A touchscreen sits in the door of a laboratory cabinet, and this part frames it from the front and clamps it, with gloved fingers passing over it all day. It lies in a recess 126 mm wide and 100 mm high in a 2.4 mm plastic skin, whose floor meets its walls, sloped 10 degrees, in a 3 mm radius. From the recess's centre, the screen's cover glass of 86 x 66 mm is centred 4.5 mm higher, shows a picture area of 80 x 60 mm and ends 1 mm behind the recess floor with a 1.5 mm foam gasket in front of it, while the screen's board, behind the skin, has four 3.4 mm holes 50 mm to either side and 34 mm up and down; 250 are needed a year.

The frame is a flat plate, so it is laser cut from 3 mm aluminium, with no tool to pay for. Tumbling takes the edge off for fingers, and a powder coat gives it its colour.

It measures 120 x 93 mm. The radius at the recess floor takes up about 2.5 mm on each side, and this size leaves 3 mm or more, so the plate lies flat on the floor instead of riding up on the curve.

The window is 80 x 60 mm, set 4.5 mm above the plate's centre. It overlaps the glass by 3 mm all round, where the gasket lies. Since the plate rests on the skin, tightening stops when the foam is squeezed from 1.5 to 1 mm, and the glass is not overloaded.

Four M3 studs pressed into 3 mm holes pass through skin and board and take nuts behind. No screw can be undone from the front, and a thin film covers the stud heads.

The model, in OpenSCAD:

```openscad
// Screen bezel.

$fn = 96;

screen_view = [80, 60];
bezel_t = 3;
screen_rise = 4.5;
screen_studs = [for (x = [-50, 50], y = [-34, 34]) [x, y]];

eps = 0.01;

module rounded_rectangle(size, r) {
    offset(r) square([size[0] - 2 * r, size[1] - 2 * r], center = true);
}

module holes(d, places) {
    for (p = places) translate(p) circle(d = d);
}

module cutout(at, size, radius) {
    translate(at) rounded_rectangle(size, radius);
}

linear_extrude(bezel_t)
    difference() {
        rounded_rectangle([120, 93], 5);
        cutout([0, screen_rise], screen_view, 1);
        holes(3, screen_studs);
    }
```
